A grapple jaw has two 15 mm side cheeks, 316 mm over their outer faces, and needs a plate to close it behind. With the jaw's pivot as datum, x outward and z up, the cheeks' rear edges run straight up at x = 322 from z = -245 to z = -83. From there they curve inward through 76.5 degrees at a radius of 125 mm about x = 197, z = -83. At z = -245 the plate meets the rear edge of a 25 mm lip.

Broken concrete and stone scrape along it all day. A stone caught between the cheeks can press on it with up to 91 kN, spread over the straight part. The cheeks and lip are wear steel, and everything is welded. We make 300 a year.

The straight part spans 286 mm between the cheeks, and 162 mm from the lip to the stiff curve. 91 kN over that field is 2 N/mm². With the edges held, the shorter span bends an 8 mm plate to about 400 MPa. S355 would stay dented after the first bad stone, so I use 450 HB wear steel, which also takes the scraping.

It is laser-cut as a plain rectangle and rolled at one end only. The rolled part wraps 72 degrees at an inner radius of 125.2 mm, so it lies on the curved cheeks with a 0.2 mm seam and needs no forcing in the jig. The straight part stops square at the lip for a simple weld.

The width is 330 mm. That leaves 7 mm standing past each cheek, a ledge for an outside fillet.

The model, in CadQuery:

```python
"""Jaw back. The origin is on the pivot, midway between the cheeks, and x points outward.
The brief's z, upward, is y here; z runs across the jaw, along the pivot."""

import math

import cadquery as cq

BACK_X = 322
BACK_T = 8
BACK_R = 125
BACK_Z = -83
BACK_WRAP = 72
BACK_SEAM, JAW_W = 0.2, 330
LIP_TOP = -245

centre, inner = cq.Vector(BACK_X - BACK_R, BACK_Z), BACK_R + BACK_SEAM
outer = inner + BACK_T


def on_arc(r, degrees):
    a = math.radians(degrees)
    return (centre.x + r * math.cos(a), centre.y + r * math.sin(a))


result = (
    cq.Workplane("XY")
    .moveTo(*on_arc(inner, BACK_WRAP))
    .threePointArc(on_arc(inner, BACK_WRAP / 2), on_arc(inner, 0))
    .lineTo(centre.x + inner, LIP_TOP)
    .lineTo(centre.x + outer, LIP_TOP)
    .lineTo(*on_arc(outer, 0))
    .threePointArc(on_arc(outer, BACK_WRAP / 2), on_arc(outer, BACK_WRAP))
    .close()
    .extrude(JAW_W / 2, both=True)
)
```
